A drone's flight computer, a board of 100 by 70 mm giving off up to 10 W, lies in a plastic tray of 110 by 80 mm whose rim is level with the board's top face; design the lid that protects it, holds it down and helps to cool it. From the board's centre, screw holes for 2.9 mm tapping screws lie at (±45, ±30), plugs leave through both long sides within 36 mm of the middle and up to 11 mm high, and there is 27 mm of room above the board, falling to 19 mm at the tray's corners. The case sits on rubber buffers under a weather cover, in still, warm air with rotor vibration, and 8,000 are needed a year.

Still air and 10 W ask for a lid that spreads heat, which plastic doesn't, so this one is die cast in A380 with 2 mm walls. Nine fins, 6 mm high and 64 mm long, add surface; with them the lid is 23 mm high in the middle and 17 mm at its corners, inside the room allowed.

Fins alone would get too little heat, though: the roof hangs 15 mm above the board, and the posts touch it only at its corners. Air and radiation carry about 10 W/m²K across that gap, or 0.07 W/K over the board's 0.007 m², so even half of the 10 W would need some 70 K. So a boss 34 mm square comes down from the middle of the roof to 2.5 mm above the board. That is 1 mm above chips 1.5 mm high, and a soft, insulating thermal pad of 32 by 32 by 1.5 mm, 6 W/mK, is squeezed into the gap. The board, held at its corners, may bow a little under it, but even unsqueezed the pad passes 10 W from 2 cm² of chips with 13 K. Four slots between the fins hollow the boss, as a solid block would cast porous.

The board's designer is asked to put the hot chips, at least 2 cm² of them, in the middle 32 mm square, 1.5 mm high and with nothing taller beside them. The boss leaves 18 mm of board along each long side for the sockets. The lid's outside, about 0.02 m², sheds some 0.2 W/K, so at the full 10 W the lid runs about 50 K above the air under the cover, and the chips about 65 K. They must be rated for that.

Four posts reach down from the roof to the board's corners, so the same screws clamp lid, board and tray together. The screw heads sit deep in the posts, 4.5 mm above the board. A 13 mm screw then still has about 7 mm in the tray, where one from the roof would have to be far longer.

Each long side has a window 76 mm wide and 12 mm high, open at the rim, so the lid comes off with the plugs in place. The core of the tool shuts these windows, and no slide is needed.

The model, in build123d:

```python
"""Case lid."""

import math
from build123d import *

Z = Vector(0, 0, 1)
SIDES = (1, -1)
CASE = (110, 80)
CASE_HOLES = (45, 30)
CHIP_H, PAD_GAP = 1.5, 1  # height of the board's hot chips, and the gap over them for a thermal pad of 1.5
CUT, KEEP = Mode.SUBTRACT, Mode.INTERSECT
PLANES = {"x": Plane.YZ, "y": Plane.XZ, "z": Plane.XY}  # a sketch across x is in (y, z), across y in (x, z)


def sin(a):
    return math.sin(math.radians(a))


def tan(a):
    return math.tan(math.radians(a))


def four(u, v):
    return [(a * u, b * v) for a in SIDES for b in SIDES]


def both(points):
    """The points and their mirror images; in order round an outline."""
    return [*points, *[(-p[0], *p[1:]) for p in reversed(points)]]


def rounded(points):
    """The lines (start, end) and arcs (start, middle, end) of an outline through (u, v) or (u, v, corner radius), anticlockwise."""
    points = list(points)
    if sum(a[0] * b[1] - a[1] * b[0] for a, b in zip(points, points[1:] + points[:1])) < 0:
        points.reverse()
    corners = []
    for before, (u, v, *r), after in zip(points[-1:] + points, points, points[1:] + points[:1]):
        corner = Vector(u, v)
        a, b = (Vector(before[:2]) - corner).normalized(), (Vector(after[:2]) - corner).normalized()
        half = a.get_angle(b) / 2
        corners.append((corner + a * (r[0] / tan(half)), corner + (a + b).normalized() * (r[0] / sin(half) - r[0]), corner + b * (r[0] / tan(half))) if r and r[0] else (corner,))
    return [s for c, d in zip(corners, corners[1:] + corners[:1]) for s in (c, (c[-1], d[0])) if (s[0] - s[-1]).length > 1e-6]


def poly(*points):
    return Face(Wire([Edge.make_line(*s) if len(s) == 2 else Edge.make_three_point_arc(*s) for s in rounded(points)]))


def rect(u0, u1, v0, v1, r=0):
    return poly((u0, v0, r), (u1, v0, r), (u1, v1, r), (u0, v1, r))


def slab(w, h, r=0, at=(0, 0)):
    return rect(at[0] - w / 2, at[0] + w / 2, at[1] - h / 2, at[1] + h / 2, r)


def merged(*sketches, less=(), within=None, r=0):
    with BuildSketch() as sketch:
        add([f for s in sketches for f in s.faces()])
        if less:
            add([f for s in less for f in s.faces()], mode=CUT)
        if within:
            add(within, mode=KEEP)
        if r:
            fillet(sketch.vertices(), r)
    return sketch.sketch


def prism(axis, sketch, start, end, draft=0):
    """The sketch extruded along an axis; with draft it narrows from start to end."""
    sense = -1 if axis == "y" else 1
    rise, solids = Z * abs(end - start), []
    for face in sketch.faces():
        face = face if face.normal_at().Z > 0 else -face
        solid = Solid.extrude_taper(face, rise, draft) if draft else Solid.extrude(face, rise)
        solid = solid if (end - start) * sense > 0 else solid.mirror(Plane.XY)
        solids.append(solid.moved(PLANES[axis].offset(start * sense).location))
    return solids


def pad(axis, sketch, start, end, draft=0, mode=Mode.ADD):
    add(prism(axis, sketch, start, end, draft), mode=mode)


def pocket(axis, sketch, start, end, draft=0):
    pad(axis, sketch, start, end, draft, CUT)


def revolved(profile, at=(0, 0, 0), along=Z):
    """A profile of (radius, height) turned about a line."""
    return Solid.revolve(poly(*profile).moved(Plane.XZ.location), 360, Axis.Z).moved(Plane(at, z_dir=along).location)


def turn(profile, at=(0, 0, 0), along=Z, mode=Mode.ADD):
    add(revolved(profile, at, along), mode=mode)


CASE_WINDOW = both([(38, -1), (37, 12, 2)])

high, sink = 17, CHIP_H + PAD_GAP  # sink: underside of the boss over the hot chips
with BuildPart() as lid:
    pad("z", slab(*CASE, 6), 0, high, 2)
    pocket("z", slab(CASE[0] - 4, CASE[1] - 4, 4), 0, high - 2, 2)
    pocket("y", poly(*CASE_WINDOW), -CASE[1], CASE[1])  # the plugs pass here
    pad("z", slab(34, 34, 3), high - 1, sink, 2)  # leads the chips' heat up to the fins
    pocket("z", merged(*[slab(4.8, 29, 1.5, (x, 0)) for x in range(-12, 13, 8)]), high, sink + 2, 3)  # hollows it between the fins
    for at in four(*CASE_HOLES):
        turn([(0, 0), (3.5, 0), (5, 3), (5.5, high - 1), (0, high - 1)], (*at, 0))
        turn([(0, 0), (1.6, 0), (1.8, 4.5), (3.1, 4.5), (3.7, high), (0, high)], (*at, 0), mode=CUT)
    pad("z", merged(*[slab(2.4, 64, 0, (x, 0)) for x in range(-32, 33, 8)]), high, high + 6, 3)  # cooling fins

result = lid.part
```
